- Carries 100 A, and faults of 10 kA, from a supply lug to the fixed contact of one breaker pole. Its own field should drive the arc toward the line end.
- Datum: the M8 terminal screw's axis, at the lug's face. "In" is toward the breaker's middle, "down" toward its back; mm.
- Lug: 17 wide, palm reaching 10 in. The case ends 8.4 outward.
- Base: supports the terminal as far as 11.2 in, in a mouth 17.4 wide. From 13.1 to 34.2 in, a pit has its floor 23 down; below 16 down it is 12.7 wide, and 12.5 at the floor. Two pilot holes for 2.9 mm countersunk tapping screws are 9.4 in, 5.3 to either side.
- Vent sheet: stands from 16.2 to 17.2 in, above 16 down.
- Contact tip: 5 long, 7 wide, seated 27 in and 14 down. The moving arm leads the current away inward.
- Lowest arc plate: underside 12.2 down.
- The tightened screw must not twist the strap.
- 300,000 a year.

The current must reach the contact so that its field pushes the arc outward. A strap running straight in would carry current the same way as the moving arm and give no such push. I take it along the pit's floor and turn it back under the tip, so that strap and arm form a loop which drives the arc toward the line end.

The 9 mm between floor and tip seat holds two 2.5 mm legs and a 4 mm gap, which means an inside bend radius of 2 mm. A runner goes on 5.5 mm past the tip to lead the arc outward, and ends 1.8 mm before the vent sheet.

The loop is 12 mm wide: 12 x 2.5 = 30 mm², or 3.3 A/mm². Above the pit's narrow part it widens to 17 mm for the lug.

Two countersunk screws beside the terminal hole stop it from twisting; their heads must be sunk so that the lug lies flat. The cone of a 2.9 mm screw's head, whose rim is cut back to 5.5 mm, would run out to 6.3 mm at the level of its top, so in a plain 5.5 mm countersink the heads would stand up to (6.3 - 5.5) / 2 = 0.4 mm proud under the lug. The 90° cone therefore starts 0.5 mm down, at the foot of a straight bore 5.7 mm wide, which puts the heads at least 0.5 - (6.3 - 5.7) / 2 = 0.2 mm below the face. ETP copper strip is stamped and bent in a progressive die. A step drill then cuts the two sinks, as coining would bulge the 0.35 mm of copper left at the strap's edges toward the mouth's walls, 0.2 mm away. Last, the strap is silver plated.

The part in build123d (millimetres):

```python
"""Line strap. The loop's field drives the arc off the contact and along the runner into the chute.

The origin is at the breaker's back, at mid-length and in the middle of the pole; x runs outward to the line end, z up from the back.
The brief's datum, the terminal screw's axis at the lug's face, is at (56.5, 0, 26).
"""

from build123d import *

LENGTH = 130
DEPTH = 80.3
FLOOR = 3
SCREW_HOLE = 3.2
SIDES = (-1, 1)
TERMINAL_X, TERMINAL_Z, TERMINAL_END, TERMINAL_W, TERMINAL_HOLE = 56.5, 26, 64.5, 17, 8.4  # M8
STRAP_T, STRAP_R, STRAP_W, STRAP_LEG, STRAP_NECK = 2.5, 2, 12, 42, (16, 18.5)
LOOP_X = 26.9
RUNNER_END = 37.5
RUNNER_Z = FLOOR + 2 * (STRAP_T + STRAP_R)
STRAP_SCREW_X, STRAP_SCREW_Y, SINK_D, SINK = 47.1, 5.3, 5.7, 0.5  # a straight bore, then the cone


def mirrored(half):
    """Corners (x, y, radius) of one half, closed by their image in the x axis."""
    return half + [(x, -y, r) for x, y, r in reversed(half)]


def oblong(xs, width, radius):
    return mirrored([(xs[0], -width / 2, radius), (xs[1], -width / 2, radius)])


LINE_HOLES, LOAD_HOLES = ([((i * TERMINAL_X, 0), TERMINAL_HOLE)] for i in (1, -1))
CUT, KEEP = Mode.SUBTRACT, Mode.INTERSECT
UPRIGHT = Plane((0, 0, 0), x_dir=(0, 0, 1), z_dir=(1, 0, 0))


def rounded(corners):
    with BuildSketch() as sketch:
        Polygon(*[c[:2] for c in corners], align=None)
        for x, y, radius in corners:
            if radius:
                fillet(sketch.vertices().sort_by_distance((x, y))[0], radius)
    return sketch.sketch


def plate(plane, corners, thickness, holes=(), mode=Mode.ADD):
    """Extrudes an outline with its holes (place, diameter) to both sides of a plane."""
    with BuildSketch(plane) as sketch:
        add(rounded(corners))
        for place, diameter in holes:
            with Locations(place):
                Circle(diameter / 2, mode=CUT)
    extrude(sketch.sketch, amount=thickness / 2, both=True, mode=mode)


def bent(plane, line, thickness, radius, width):
    """Extrudes a strip that is bent along its middle line, with that inside radius."""
    with BuildSketch(plane) as sketch:
        with BuildLine():
            FilletPolyline(*line, radius=radius + thickness / 2)
        trace(line_width=thickness)
    extrude(sketch.sketch, amount=width / 2, both=True)


low, high = FLOOR + STRAP_T / 2, TERMINAL_Z - STRAP_T / 2
with BuildPart() as strap:
    bent(Plane.XZ, [(LOOP_X, low), (STRAP_LEG, low), (STRAP_LEG, high), (TERMINAL_END, high)], STRAP_T, STRAP_R, TERMINAL_W)
    with BuildSketch(Plane.XZ):
        with BuildLine():
            loop = CenterArc((LOOP_X, (FLOOR + RUNNER_Z) / 2), STRAP_R + STRAP_T / 2, 90, 180)
            Line(loop @ 0, (RUNNER_END, RUNNER_Z - STRAP_T / 2))
        trace(line_width=STRAP_T)
    extrude(amount=STRAP_W / 2, both=True)
    fillet(strap.edges().filter_by(Axis.Z).filter_by_position(Axis.X, RUNNER_END - 0.1, RUNNER_END + 0.1), 1.5)
    plate(UPRIGHT, mirrored([(0, -STRAP_W / 2, 0), (STRAP_NECK[0], -STRAP_W / 2, 1.5), (STRAP_NECK[1], -TERMINAL_W / 2, 1.5),
                             (DEPTH, -TERMINAL_W / 2, 0)]), 2 * LENGTH, mode=KEEP)
    plate(Plane.XY, oblong((0, TERMINAL_END), TERMINAL_W, 1.5), DEPTH, LINE_HOLES, KEEP)
    with Locations(*[(STRAP_SCREW_X, j * STRAP_SCREW_Y, TERMINAL_Z - SINK) for j in SIDES]):  # sunk, so that the lug lies flat
        CounterSinkHole(SCREW_HOLE / 2, SINK_D / 2, STRAP_T, 90)
        Cylinder(SINK_D / 2, STRAP_T, align=(Align.CENTER, Align.CENTER, Align.MIN), mode=CUT)

result = strap.part
```
